- Base plate of a robot's turning shoulder. Datum: waist axis, x forward, mm.
- Below: a boss of 198 diameter on the waist drive, held by twelve M10 on a 140 circle. Cables rise through a 70 mm grommet on the axis.
- Above: two upright cheeks with outer faces at y ±110 and toes reaching x 134; their ribs reach y ±140. Between the cheeks stand two 12 mm walls, at x -122 to -110 and x 122 to 134; the rear one covers the dog's screw hole.
- A stop dog hangs below at radius 142, 145° from x. It has a flange of 48 x 6, with a 1 mm chamfer on its upper edge, and an M12 screw, and takes 42 kN sideways in a crash.
- Access from above to a grease plug at (-70, 0). A 6 mm setting pin passes at (132, 132).
- Worst overturning moment 8 kN m.
- 200 a year.

I weld foot, boss, cheeks and walls into one piece, so the foot is of S235, which welds well. A 300 mm square gives the outermost ribs 10 mm and the toes 16 mm of ledge for their welds.

The overturning moment loads the worst M10 with 4 · 8,000 / (12 · 0.14) = 19 kN, which high-strength screws hold easily.

The dog decides the underside. In shear, 42 kN would put 500 MPa on its M12, on top of the tension, so the flange lies in a pocket 48 mm wide and 6 mm deep. Its lead-in of 0.5 mm and the flange's chamfer of 1 mm leave 4.5 mm to bear, so the pocket wall sees 42,000 / (48 · 4.5) = 194 MPa, below the 225 MPa at which S235 of this thickness yields. With 20 mm plate, 14 mm remain above the pocket for the M12 thread.

The blank is plasma-cut. The M10 screw holes and the 6 mm pin hole are finished after welding, since heat would move them. The dog's M12 can't wait: the rear wall closes its top, where the tap must run out. It is tapped right through before that wall is welded on, and chased afterwards; the pocket is then milled around it. A 14 mm hole gives access to the grease plug.

CAD program (CadQuery, mm):

```python
"""Turret foot."""

from math import cos, radians, sin
import cadquery as cq

PLATE = 20


def polar(r, angle):
    return (r * cos(radians(angle)), r * sin(radians(angle)))


def bolt_circle(d, count, start=0):
    return [polar(d / 2, start + 360 * k / count) for k in range(count)]


CLEAR = {3: 3.4, 4: 4.5, 5: 5.5, 6: 6.6, 8: 9, 10: 11, 12: 13.5}
LEAD = 0.5
MASTER_D = 6  # one pin zeroes all four encoders, through a pair of reamed holes at each axis
WAIST_OUTLET = (-70, 0)
J1_OUT_BOLTS = bolt_circle(140, 12, 15)
GROMMET_D = 70
FOOT = 300
OUTLET_HOLE = 14
WAIST_MASTER = (132, 132)
STOP_A = -35
STOP_R = 146
DOG_FLANGE = (48, 6)
DOG_AT = polar(STOP_R - 4, STOP_A + 180)


def seat(body, at, d, depth):
    """A fitting bore with its lead-in."""
    bore = cq.Workplane("XY").moveTo(*at).circle(d / 2).extrude(depth)
    return (
        body.cut(bore)
        .faces("<Z")
        .edges(cq.selectors.NearestToPointSelector((at[0], at[1], 0)))
        .chamfer(LEAD)
    )


foot = (
    cq.Workplane("XY")
    .box(FOOT, FOOT, PLATE, centered=(True, True, False))
    .edges("|Z")
    .fillet(20)
    .faces(">Z")
    .workplane(origin=(0, 0, PLATE))
    .hole(GROMMET_D)
    .pushPoints(J1_OUT_BOLTS)
    .hole(CLEAR[10])
    .pushPoints([DOG_AT])
    .hole(12)
    .pushPoints([WAIST_OUTLET])
    .hole(OUTLET_HOLE)
    .pushPoints([WAIST_MASTER])
    .hole(MASTER_D)
)
foot = seat(foot, DOG_AT, *DOG_FLANGE)

result = foot
```
